Four quadcopter arms are clamped from above by this plate, which also carries the flight boards and runs back to the tail. The arms are 7 mm thick and lie on a second 2 mm plate; the two plates make the body's floor. Taking the body's centre as datum (x right, y forward, mm), M3 screws arrive from below and must find a thread here at (±28.5, 19.5), (±28, −20.5), (±30.3, 0.7) and on a 30.5 square, where nobody can hold a loose nut. Others pass through into spacers at (±30, 33.5), (±27.5, −34.5) and (±17.5, −98). Boards also fit a 20 square (M2) and a diagonal 25.5 square (M3) at the centre, and a transmitter a 30.5 (M3) or 20 (M2) square at (0, −68). The arms each bring 35 N of lift from up to 173 mm outside their outermost screw. We need 1,000 a year, light and at a low price.

Ten of the screws need captive threads, so ten holes are 4.2 mm, the size for M3 press nuts. The holes into spacers stay at 3.2 mm. The plate is 2 mm woven carbon fibre laminate, with the fibres along and across the body, and it is drilled and routed in one set-up. Carbon conducts, so the boards must be mounted clear of it.

Its edge follows the screws. Lobes of 5.3 mm radius leave 3.2 mm of laminate beside the outer nut holes, and an ear on each side reaches out to the screw at 30.3 mm. Under the boards, four windows leave a cross with 3.6 mm bars, and the material stays wide round the M2 holes. Five more windows lighten the tail along its middle, the rear three between the transmitter holes.

The arms' lift is the hard part, and it settles the material. Phenolic laminate would be cheaper and a little lighter, but I estimate that a floor of it reaches its 50 MPa limit at 25 to 38 N per arm. At the low end it falls 10 N short, or 29%. In carbon fibre laminate the worst estimate at 35 N is 50 × 35 / 25 = 70 MPa, and that laminate bears several hundred along its fibres. The plate under the arms is the other half of the floor, so I ask its designer for the same 2 mm laminate, with the fibres laid the same way. The 35 N holds only with both.

The model, in CadQuery:

```python
"""Deck plate. Lies on the arm roots and runs on to the tail."""

import math
import cadquery as cq

PLATE_T = 2  # woven carbon fibre laminate, fibres along x and y
M2_CLEAR, M3_CLEAR = 2.2, 3.2
NUT_HOLE = 4.2  # standard hole for an M3 broaching nut
STACK, SMALL_STACK = 30.5, 20  # standard board patterns, M3 and M2
WHOOP = 25.5
REAR_SEAT = -68
FRONT_NUT, REAR_NUT = (28.5, 19.5), (28, -20.5)
FRONT_POST, REAR_POST = (30, 33.5), (27.5, -34.5)
TAIL_POST = (17.5, -98)
BRACE_MID, BRACE_SPLAY = (128, -7), 4.5
STRUT_L = 98


def on_brace(along, inward=0):
    """A place measured from the middle of the brace that joins the two right arms. A strut runs from there to this plate's ear."""
    brace = cq.Location(cq.Vector(*BRACE_MID), cq.Vector(0, 0, 1), -BRACE_SPLAY)
    return (brace * cq.Location(cq.Vector(-inward, along))).toTuple()[0][:2]


STRUT_EAR = on_brace(0, STRUT_L)
ROOT_END = (0, 47.8, -22)
LOBE_R, EAR_R, EDGE = 5.3, 4.7, 18.2
SEAT_R, SEAT_BLEND, SEAT_RUN = 5.5, 3, 6.4
WINDOW, WINDOW_R, WINDOW_PITCH, WINDOWS = (10.8, 8), 2.4, 12.7, 5
DECK_WINDOWS = -56.8
CROSS_WINDOW = [(3, 3, 1.2), (7.8, 3, 1.2), (SMALL_STACK / 2, SMALL_STACK / 2, -5.9), (3, 7.8, 1.2)]  # four of them
REAR_LOBES = [(*REAR_POST, LOBE_R), (39.5, -27.8, -8), (*REAR_NUT, LOBE_R)]
FRONT_LOBES = [(*FRONT_NUT, LOBE_R), (40.7, 25.3, -8), (*FRONT_POST, LOBE_R)]


def seat_lobe(y):
    """The edge swells round a screw of a transmitter seat."""
    return [(EDGE + SEAT_BLEND, y - SEAT_RUN, -SEAT_BLEND), (STACK / 2, y, SEAT_R), (EDGE + SEAT_BLEND, y + SEAT_RUN, -SEAT_BLEND)]


DECK = [(0, -103, -13.2), (*TAIL_POST, EAR_R), *seat_lobe(REAR_SEAT - STACK / 2), *seat_lobe(REAR_SEAT + STACK / 2)[:2],
        (22.8, -44.3, -4.5), *REAR_LOBES, (30.5, -9.5, -3.5), (*STRUT_EAR, SEAT_R), (30.5, 10.3, -3.5), *FRONT_LOBES, ROOT_END]


def tangent(row, following):
    """The ends of the line from one arc to the next."""
    (x0, y0, r0), (x1, y1, r1) = row, following
    heading = math.atan2(y1 - y0, x1 - x0) - math.asin((r1 - r0) / math.hypot(x1 - x0, y1 - y0))
    out_x, out_y = math.sin(heading), -math.cos(heading)
    return (x0 + out_x * r0, y0 + out_y * r0), (x1 + out_x * r1, y1 + out_y * r1)


def outline(rows):
    """The closed ring of arcs and their tangents."""
    tangents = [tangent(*pair) for pair in zip(rows, rows[1:] + rows[:1])]
    ring = cq.Workplane("XY").moveTo(*tangents[0][0])
    for (_, arrive), (leave, _) in zip(tangents, tangents[1:] + tangents[:1]):
        ring = ring.lineTo(*arrive).tangentArcPoint(leave, relative=False)
    return ring.close()


def symmetric(half):
    """The rows of a right half, with those of the left."""
    return half + [(-x, y, r) for x, y, r in reversed(half) if x]


def both(*places):
    """Each place on the right, and its twin on the left."""
    return [(side * x, y) for x, y in places for side in (1, -1)]


def square(pitch, y=0):
    return both((pitch / 2, y + pitch / 2), (pitch / 2, y - pitch / 2))


def diamond(pitch):
    reach = pitch / math.sqrt(2)
    return [(reach, 0), (0, reach), (-reach, 0), (0, -reach)]


ROOT_NUTS, STUDS = both(FRONT_NUT, REAR_NUT), square(STACK)
MID_POSTS = both(FRONT_POST, REAR_POST)
TAIL_POSTS = both(TAIL_POST)
DECK_NUTS = ROOT_NUTS + STUDS + both(STRUT_EAR)

plate = outline(symmetric(DECK)).extrude(PLATE_T)

cross_window = outline(CROSS_WINDOW).extrude(PLATE_T)
for quarter in range(4):
    plate = plate.cut(cross_window.rotate((0, 0, 0), (0, 0, 1), 90 * quarter))

deck_windows = (
    cq.Workplane("XY")
    .center(0, DECK_WINDOWS)
    .rarray(1, WINDOW_PITCH, 1, WINDOWS)
    .rect(*WINDOW)
    .extrude(PLATE_T)
    .edges("|Z")
    .fillet(WINDOW_R)
)

result = (
    plate.cut(deck_windows)
    .faces(">Z")
    .workplane(origin=(0, 0, 0))
    .pushPoints(DECK_NUTS)
    .hole(NUT_HOLE)
    .pushPoints(MID_POSTS + TAIL_POSTS + square(STACK, REAR_SEAT) + diamond(WHOOP))
    .hole(M3_CLEAR)
    .pushPoints(square(SMALL_STACK) + square(SMALL_STACK, REAR_SEAT))
    .hole(M2_CLEAR)
)
```
